- Long rail under a dressing table, one at the front and one at the rear. It carries two boxes and a shelf on two legs.
- Datum: middle of the top edge; x along the rail.
- Legs at x = ±401, on the outer face. Their heads, 32 mm wide narrowing to 30, with the two top corners rounded to a radius of 8 mm, enter that face by 8 mm, from 10 to 64 mm below the top. A shoulder 10 mm deep supports the rail at 64. Each leg takes two 5 × 35 screws from the inner face, 28 and 53 mm down.
- Cross rails 18 mm wide at x = ±355, on the inner face: 8 mm dowels 12 and 38 mm down, 11 mm of each in this part.
- Boxes and shelf, 15 mm thick, rest on top, held by 4 × 35 screws from below at x = ±170, ±315 and ±485.
- Loads: 33 N at each of ±170, about 90 N at each of the other four; 100 N sideways at a foot, 430 mm down.
- Feet pass under the middle. Ends stay within x = ±550.
- Heated bedroom. 600 a year.

The legs want depth and the middle wants room for feet, so the lower edge is an arch: 64 mm deep at the legs, 29.5 mm in the middle, swept up again at the ends. The shelf's load bends the middle with 33 N × 231 mm = 7.6 N m, about 3 MPa on 18 by 29.5 mm. The box loads balance about the legs.

I rout it from an 18 mm teak board with the grain along its length. The leg housings are 8 mm deep, open below and 0.2 mm wider than the heads, which leaves 10 mm of wood to stand on the shoulder. The dowel holes stop 6 mm short of the outer face. The panel screws would be too short for the full depth, so counterbores of 8.5 mm rise from below to 23.5 mm under the top, and the screws bite 11 mm. The outer face's lower edges are rounded by 2 mm.

CAD program (FreeCAD, mm):

```python
"""Apron."""

from math import cos, radians, tan

import FreeCAD as App
import Part
from FreeCAD import Vector

WIDTH = 1100
BASE_H = 430
GLUE = 0.2
BOX = 300
BOX_X = (WIDTH - BOX) / 2
BOX_SCREW_X = 85  # from a box's middle
APRON_L = 1060
APRON_T = 18
APRON_H = 64
APRON_EDGE = 2
APRON_CURVE = [(0, 26, 700), (380, APRON_H, 100), (432, APRON_H, 60), (APRON_L / 2, 21, 30)]  # x, depth, radius
CROSS_X = 355
DOWEL_D = 8
DOWEL_IN = 11
DOWEL_DROPS = (12, 38)
SCREW_SEAT, SEAT_D = 23.5, 8.5  # apron left above the counterbores for the box and shelf screws
SCREW_D = 4.5
LEG_X, LEG_H = 401, 420
LEG_T_TOP = 32
LEG_T_FOOT = 18
LEG_R = 8
LEG_IN, LEG_SCREW_Z = 8, (377, 402)  # the head is housed LEG_IN deep in the apron, glued and screwed
SHELF_SCREW_X = 170
BOTH = (-1, 1)
APRON_SCREW_X = [s * x for s in BOTH for x in (SHELF_SCREW_X, BOX_X - BOX_SCREW_X, BOX_X + BOX_SCREW_X)]
LEG_TAPER = [(-LEG_T_FOOT / 2, 0), (LEG_T_FOOT / 2, 0), (LEG_T_TOP / 2, LEG_H), (-LEG_T_TOP / 2, LEG_H)]


def apron_outline():
    corners = [(-x, -depth, r) for x, depth, r in APRON_CURVE[:0:-1]] + [(x, -depth, r) for x, depth, r in APRON_CURVE]
    start, end = Vector(-APRON_L / 2, 0, 0), Vector(APRON_L / 2, 0, 0)
    points = [start, *[Vector(x, y, 0) for x, y, r in corners], end]
    edges = []
    last = start
    for i, (x, y, r) in enumerate(corners, 1):
        corner = points[i]
        back = (points[i - 1] - corner).normalize()
        ahead = (points[i + 1] - corner).normalize()
        half_turn = (-back).getAngle(ahead) / 2
        reach = r * tan(half_turn)  # from the corner to the ends of its arc
        arc_start = corner + back * reach
        arc_middle = corner + (back + ahead).normalize() * (r / cos(half_turn) - r)
        arc_end = corner + ahead * reach
        edges.append(Part.LineSegment(last, arc_start).toShape())
        edges.append(Part.Arc(arc_start, arc_middle, arc_end).toShape())
        last = arc_end
    edges.append(Part.LineSegment(last, end).toShape())
    edges.append(Part.LineSegment(end, start).toShape())
    return Part.Face(Part.Wire(edges))


def leg_housing():
    """The shape of a leg's head, with room for glue."""
    taper = Part.Face(Part.makePolygon([Vector(x, y, 0) for x, y in [*LEG_TAPER, LEG_TAPER[0]]]))
    head = taper.makeOffset2D(GLUE / 2, join=2).extrude(Vector(0, 0, LEG_IN))
    top_corners = [
        e for e in head.Edges
        if abs(e.CenterOfMass.z - LEG_IN / 2) < 0.001 and e.CenterOfMass.y > LEG_H / 2
    ]
    return head.makeFillet(LEG_R + GLUE / 2, top_corners)


def screw_bore():
    """A screw's hole up through the apron, with its counterbore from below."""
    point = (SEAT_D - SCREW_D) / 2 / tan(radians(59))  # the drill's point seats the head
    up = Vector(0, 1, 0)
    seat = Part.makeCylinder(SEAT_D / 2, APRON_H - SCREW_SEAT, Vector(0, -APRON_H, 0), up)
    tip = Part.makeCone(SEAT_D / 2, SCREW_D / 2, point, Vector(0, -SCREW_SEAT, 0), up)
    shank = Part.makeCylinder(SCREW_D / 2, SCREW_SEAT - point, Vector(0, -SCREW_SEAT + point, 0), up)
    return seat.multiFuse([tip, shank])


apron = apron_outline().extrude(Vector(0, 0, APRON_T))
front_edges = [
    e for e in apron.Edges
    if abs(e.CenterOfMass.z - APRON_T) < 0.001 and e.CenterOfMass.y < -0.001
]
apron = apron.makeFillet(APRON_EDGE, front_edges)

housing = leg_housing()
for s in BOTH:
    apron = apron.cut(housing.translated(Vector(s * LEG_X, -BASE_H, APRON_T - LEG_IN)))

for s in BOTH:
    for drop in DOWEL_DROPS:
        apron = apron.cut(Part.makeCylinder(DOWEL_D / 2, DOWEL_IN + 1, Vector(s * CROSS_X, -drop, 0)))

for s in BOTH:
    for z in LEG_SCREW_Z:
        position = Vector(s * LEG_X, z - BASE_H, 0)
        hole = Part.makeCylinder(5.5 / 2, APRON_T, position)
        countersink = Part.makeCone(10 / 2, 0, 10 / 2, position)
        apron = apron.cut(hole.fuse(countersink))

bore = screw_bore()
for x in APRON_SCREW_X:
    apron = apron.cut(bore.translated(Vector(x, 0, APRON_T / 2)))

result = apron.removeSplitter()
Part.show(result)
```
